- Closes an opening in a robot's rear skirt, and holds its charging contacts, power switch and charge socket.
- Datum: centre of the outer face; x to the right seen from outside, y up, depth inward, in mm.
- Opening: 113 wide, lower edge at y −30.5; a cover lies above y 31.
- Two brass strips, 64 × 8 × 5, lie on the outside at y 6 and y 19, with M3 threads at x −24, 0 and 24. A hexagon terminal post, 5.5 across flats, must bear on each strip at x 0, with no plastic in the joint.
- Rocker switch: 19.2 × 12.9 cut-out; stands 5.1 off its seat. Charge socket: 8 thread. Neither may be knocked by the dock.
- Fixing: steel tabs 20 deep, with 4.5 holes at x ±46, y 0.
- Carries 29.4 V, 4 A; needs a V0 plastic.
- 1,000 a year.

One moulding can bring the recess, the bosses and every cut-out, so the panel is moulded in PC-ABS V0 with 2.5 mm walls. It is 112 × 60 mm, with a rim 10 mm deep.

The switch and the socket sit in a well 6 mm deep. The switch stands 5.1 mm high, so it stays 0.9 mm below the face when the robot backs onto the dock.

The strips are screwed on from inside through 3.4 mm holes. At x 0 the holes are 7 mm: a hexagon 5.5 mm across flats is 6.4 mm over its corners, so the post passes through and clamps metal to metal. Plastic in that joint would creep and loosen it.

Two bosses reach back 20 mm to the steel tabs and take 3.9 mm tapping screws from inside, so the fixing can't be seen. The rim has 1.5° of draft and the well 3°, all in one direction of pull.

CAD program (build123d, mm):

```python
"""Dock panel."""

import functools
import math
from build123d import *

HEAD_WALL = 2.5
BASE_END = 220
DOCK_TAB_Y = 200
DOCK = (112, 60)
DOCK_RIM = 10
DOCK_BOSS_X = 46
CONTACT_Y = (6, 19)
CONTACT_SCREW = 24
TERMINAL_WINDOW = 7
DOCK_WELL, DOCK_WELL_Y, SWITCH_X, JACK_X = (66, 21, 6), -13, -14, 18
SWITCH_AT, JACK_AT = ((x, DOCK_WELL_Y, -DOCK_WELL[2]) for x in (SWITCH_X, JACK_X))
SIDES = (1, -1)  # right, left, seen from outside
Z = Vector(0, 0, 1)
CLEAR = {3: 3.4, 4: 4.5, 5: 5.5, 6: 6.6}
PILOT = {2.2: 1.85, 2.9: 2.35, 3.9: 3.15}


def tan(degrees):
    return math.tan(math.radians(degrees))


def taper(at, along, d, length, draft=1.0):
    """A boss or core pin, d across at its tip and wider toward its root."""
    return Solid.make_cone(d / 2, d / 2 + length * tan(draft), length, Plane(at, z_dir=along))


def rounded(z, w, h, radius, y=0):
    with BuildSketch(Plane.XY.offset(z)) as shape:
        with Locations((0, y)):
            RectangleRounded(w, h, radius)
    return shape.sketch


def lowest(part, k=0):
    return part.edges().group_by(Axis.Z)[k]


@functools.cache
def dock_body(t):
    with BuildPart() as body:
        loft([rounded(z, DOCK[0] - 2 * i, DOCK[1] - 2 * i, 6 - i) for z in (-DOCK_RIM - t, -t) for i in [t + (z + DOCK_RIM) * tan(1.5)]], ruled=True)
        fillet(lowest(body, -1), 3.2 - t)
        wide, high, deep = DOCK_WELL
        loft([rounded(z, wide + 2 * i, high + 2 * i, 3 + i, DOCK_WELL_Y) for z in (-deep - t, 1) for i in [t + (z + deep) * tan(3)]], ruled=True, mode=Mode.SUBTRACT)
    return body.part


deep = BASE_END - DOCK_TAB_Y
with BuildPart() as part:
    add(dock_body(0))
    add(dock_body(HEAD_WALL), mode=Mode.SUBTRACT)
    add([taper((side * DOCK_BOSS_X, 0, -deep), Z, 7.5, deep - 1) for side in SIDES])
    add([taper((side * DOCK_BOSS_X, 0, 0.5 - HEAD_WALL), -Z, PILOT[3.9] - 0.25, deep, 0.5) for side in SIDES], mode=Mode.SUBTRACT)
    with BuildSketch():
        with Locations([(side * CONTACT_SCREW, y) for side in SIDES for y in CONTACT_Y]):
            Circle(CLEAR[3] / 2)
        with Locations([(0, y) for y in CONTACT_Y]):
            Circle(TERMINAL_WINDOW / 2)  # the terminal posts seat on the contacts, clear of the plastic
        with Locations(SWITCH_AT[:2]):
            Rectangle(19.2, 12.9)  # cut-out of a 21 x 15 rocker
        with Locations(JACK_AT[:2]):
            Circle(4.1)
    extrude(amount=-DOCK_RIM, mode=Mode.SUBTRACT)

result = part.part
```
